One of the two guides on which a truck brake's caliper slides: this one keeps it straight. It stands on the carrier's face, our datum, and points inboard.

The carrier offers an M16 thread, 34.5 mm deep. In the caliper sit two PTFE-lined bearings of 35 mm bore, at 27 to 47 mm and 79.5 to 99.5 mm from the datum with new pads. The caliper moves 26.5 mm further inboard as the pads wear, and 4 mm outboard. A closed cup behind the bearings has its floor at 128 mm and must never be touched; it is fitted last, so tools can reach in from that end. A bellows grips the guide with a 4 mm wide bead, 1 to 5 mm from the datum, with a bore of 31.7 mm.

Road shocks put up to 2.5 kN sideways on the rear bearing. Salt water may get past a torn bellows. 200,000 a year.

Length comes from both ends of the travel. At 121 mm, 13 mm of the rear bearing are still carried when the caliper is fully inboard, and 3 mm remain to the cup when it is fully outboard.

The pin is a sleeve held by one M16 screw through its 17.5 mm bore. The screw's head, 24 mm wide and 16 mm high, sinks into a recess 26 mm wide and 17 mm deep; standing proud it would hit the cup.

The outside is ground to 34.94 mm for the 35 mm bearings. A groove of 32.5 mm diameter takes the bellows' bead. It is also the weakest section near the carrier: 2.5 kN at 110 mm gives about 90 MPa.

Stainless 420 can be turned and ground, and resists rust behind a sound bellows. Salt water past a torn one pits it in time, and a pitted pin can make the caliper stick. A torn bellows must therefore be replaced at once, and the pin with it if its surface is pitted. The pin goes in from behind, so a 0.5 mm chamfer at the carrier's end leads it into the bearings. It can't lead it into the bellows: the chamfered end is still 33.94 mm wide, and the bead's bore is 31.7 mm. A fitting cone, 34 mm wide at its foot and plugged into the pin's bore, must spread the bead; it comes off before the carrier is fitted. A 2 mm chamfer at the free end keeps its edge off the rear bearing's lining.

CAD program (CadQuery, mm):

```python
"""Long pin: z = 0 is the carrier's face, and the pin runs inboard toward -z."""

import cadquery as cq

PIN_D = 35
LONG_PIN_L = 121
LONG_BOLT_L = 130
BOLT_BITE = 26

PIN_R = PIN_D / 2 - 0.03
GROOVE_R = 16.25
GROOVE_Z = (-5, -1)
PIN_BORE, PIN_RECESS = 17.5, 26
length = LONG_PIN_L
bolt = LONG_BOLT_L

seat = BOLT_BITE - bolt

result = (
    cq.Workplane("XZ")
    .polyline([
        (PIN_BORE / 2, 0),
        (PIN_R - 0.5, 0),
        (PIN_R, -0.5),
        (PIN_R, GROOVE_Z[1]),
        (GROOVE_R, GROOVE_Z[1]),
        (GROOVE_R, GROOVE_Z[0]),
        (PIN_R, GROOVE_Z[0]),
        (PIN_R, 2 - length),
        (PIN_R - 2, -length),
        (PIN_RECESS / 2, -length),
        (PIN_RECESS / 2, seat),
        (PIN_BORE / 2, seat),
    ])
    .close()
    .revolve(360, (0, 0, 0), (0, 1, 0))
)
```
